A toy drone's camera looks out through a round port in its front wall, 15° downward. This piece holds the camera there. Distances are from the port's centre point.
- Camera: 5 x 5 x 3 mm, lens 3 mm across standing out 0.8, fixed with tape, flex cable leaving at the back.
- Port: 10.2 mm across. Beside it the wall's inner face lies 0.65 ahead.
- Two fixed backstops stand 6.4 behind, 10.9 apart, one each side.
- Two rails, 1.1 wide, 5.15 to each side, rise backwards at 18.5°; they pass 2.7 below the optical axis, 1.5 behind the centre.
- It goes in from inside the body, down the rails, without screws.
- It must neither roll nor tip, and must take a push on its front from outside.
- 100,000 needed yearly.

The port asks for a round front, so the body is a ball of 5 mm radius, 0.1 mm clear all round, with a flat face 3.6 mm ahead of its centre. The lens ends 0.5 mm behind that face, out of reach of a flat surface, in a 3.2 mm hole that flares to 4.0 at the front. A 5.3 mm square pocket takes the camera from behind.

Two ears, 14 mm across in all, are too wide for the port and rest against the wall inside. Two wings, 0.95 mm thick and 3 high, run back to 0.1 mm from the backstops. They flare to 11.8 mm across, so they bend in about 0.45 mm each to pass between the backstops and then spring out in front of them. A push on the ball's face goes through the wings into the backstops; only tape holds the camera against a thin object poked at the lens itself. The wings' lower edges slope with the rails and lie on them, which keeps the picture level and at its tilt. ABS, injection moulded, gives the wings their spring.

CAD program (build123d, mm):

```python
"""Camera ball. The lens looks along z; two ears lie against the inside of the front wall, and two wings hold them there."""

import math
from build123d import *

DRAFT, SHUT_OFF = 1.0, 3.5  # degrees; the second where the halves of a mould slide onto each other
CAMERA_Y = -22.3
CAMERA_R = 5.0
CAMERA_TILT = 15
CAMERA_FACE = 3.6
CAMERA_BACK = 1.5
EAR_END, EAR_Y, EAR_FRONT = 7.0, (0.8, 3.0), 0.65
WING_Y, WING_H, WING_T, WING_FLARE = -1.1, 3.0, 0.95, 0.9  # two wings spring out in front of the backstops
BACKSTOP_Y = -15.9
MODULE_W = 5.0
LENS_D = 3.0


def drafted(sketch, start, end, angle=DRAFT):
    """The plan as it is at height start, narrowing by the draft on its way up or down to end."""
    face = sketch.faces()[0].moved(Pos(0, 0, start))
    with BuildPart() as prism:
        extrude(face if face.normal_at().Z > 0 else -face, amount=abs(end - start), taper=angle)
        if end < start:
            mirror(about=Plane.XY.offset(start), mode=Mode.REPLACE)
    return prism.part


def block(length, width, start, end, at=(0, 0), angle=DRAFT):
    """A drafted rectangular block."""
    with BuildSketch() as plan:
        with Locations(at):
            Rectangle(length, width)
    return drafted(plan.sketch, start, end, angle)


def slab(points, half, plane=Plane.XZ):
    """A polygon drawn on an upright plane and carried half to each side."""
    with BuildPart() as part:
        with BuildSketch(plane):
            with BuildLine():
                Polyline(*points, close=True)
            make_face()
        extrude(amount=half, both=True)
    return part.part


def camera_z(y, ahead_by):
    """In the ball's own axes, the upright plane that lies so far ahead of its centre."""
    tilt = math.radians(CAMERA_TILT)
    return ahead_by / math.cos(tilt) - y * math.tan(tilt)


WING_END = CAMERA_Y - BACKSTOP_Y + 0.1


def wing_flanks():
    return block(30, WING_H, -CAMERA_BACK, 2 * WING_END, (0, WING_Y), SHUT_OFF)


end = camera_z(WING_Y, WING_END) - 0.5
with BuildPart() as wings:
    for side in (1, -1):
        out = CAMERA_R + WING_FLARE + 0.1
        add(slab([(side * CAMERA_R, -CAMERA_BACK), (side * out, end), (side * (out - WING_T), end), (side * (CAMERA_R - WING_T), -CAMERA_BACK)], 6))
    add(wing_flanks(), mode=Mode.INTERSECT)
    add(slab([(-6, 0), (6, 0), (6, camera_z(6, WING_END)), (-6, camera_z(-6, WING_END))], 10, Plane.YZ), mode=Mode.INTERSECT)
with BuildPart() as pod:
    with BuildSketch(Plane.XZ):
        with BuildLine():
            rim = (math.sqrt(CAMERA_R**2 - CAMERA_FACE**2), CAMERA_FACE)
            Polyline(rim, (LENS_D / 2 + 0.5, CAMERA_FACE), (LENS_D / 2 + 0.1, CAMERA_FACE - 0.4), (LENS_D / 2 + 0.1, -CAMERA_BACK), (CAMERA_R, -CAMERA_BACK), (CAMERA_R, 0))
            RadiusArc((CAMERA_R, 0), rim, -CAMERA_R)
        make_face()
    revolve(axis=Axis.Z)
    add(slab([*[(y, -CAMERA_BACK) for y in EAR_Y], *[(y, camera_z(y, EAR_FRONT)) for y in reversed(EAR_Y)]], EAR_END, Plane.YZ))
    add(block(2 * CAMERA_R, WING_H, -CAMERA_BACK, WING_T - CAMERA_BACK, (0, WING_Y)))
    add(wings.part)
    add(block(MODULE_W + 0.3, MODULE_W + 0.3, -CAMERA_BACK - 0.1, CAMERA_FACE - 1.3, angle=0.6), mode=Mode.SUBTRACT)

result = pod.part
```
